A radio tag reader looks down at tags in the floor from inside a driverless vehicle, and it needs something to sit on.

All sizes are from the reader's centre. The reader is 64 mm along the vehicle and 80 mm across, weighs 150 g, and has two 4.5 mm holes at 50 mm to either side, across the vehicle. Apart from its own two screws, it wants no metal within 38 mm.

The vehicle's steel floor plate has an opening for it of 140 x 156 mm, with M4 nuts at ±71 along and ±88 across. The plate's underside is 30 mm above the floor, and nothing may hang below 20 mm. Dust and the odd splash come from below. Sixty a year.

The field has to pass through the piece, so it can't be metal. A flat plate under the opening holds the reader and also keeps dust out.

I use 3 mm acetal sheet, laser cut in one operation. It is tough enough for knocks from below and takes up little water. With only 150 g to carry, it needs no ribs.

The plate is 158 x 192 mm with 8 mm corner radii. It laps the steel by 9 mm along the vehicle and by 18 mm across. The wide laps hold the four corner screws, so their nuts stay beyond the reader's 38 mm zone.

Six holes of 4.5 mm take M4 screws, four into the floor plate and two through the reader's ears. The plate's underside is 27 mm above the floor, which leaves room for low screw heads.

CAD program (CadQuery, mm):

```python
"""Reader carrier. Closes the tag reader's window from below, and lets its field through."""

import cadquery as cq

CLEAR = {3: 3.4, 4: 4.5, 5: 5.5, 6: 6.6, 8: 9, 10: 11}
READER_W = 64
READER_L = 80
READER_SCREW_Y = 50
READER_FREE, CARRIER_T, CARRIER_LAP, CARRIER_SCREW_IN = 38, 3, 18, 8  # no metal lies within READER_FREE of the reader
READER_WINDOW = (READER_W + 2 * READER_FREE, READER_L + 2 * READER_FREE)
CARRIER = (READER_WINDOW[0] + CARRIER_LAP, READER_WINDOW[1] + 2 * CARRIER_LAP)


def grid(dx, dy, x=0, y=0):
    """The four corners of a rectangle about x, y."""
    return [(x + i * dx / 2, y + j * dy / 2) for i in (-1, 1) for j in (-1, 1)]


def both_ends(spots):
    """The spots, and the same turned half round the reader's centre."""
    return [(k * x, k * y) for k in (1, -1) for x, y in spots]


READER_SCREWS, CARRIER_SCREWS = both_ends([(0, READER_SCREW_Y)]), grid(CARRIER[0] - 2 * CARRIER_SCREW_IN, CARRIER[1] - 2 * CARRIER_SCREW_IN)

result = (
    cq.Workplane("XY")
    .rect(*CARRIER)
    .extrude(-CARRIER_T)
    .edges("|Z")
    .fillet(CARRIER_SCREW_IN)
    .faces(">Z")
    .workplane(origin=(0, 0, 0))
    .pushPoints(READER_SCREWS + CARRIER_SCREWS)
    .hole(CLEAR[4])
)
```
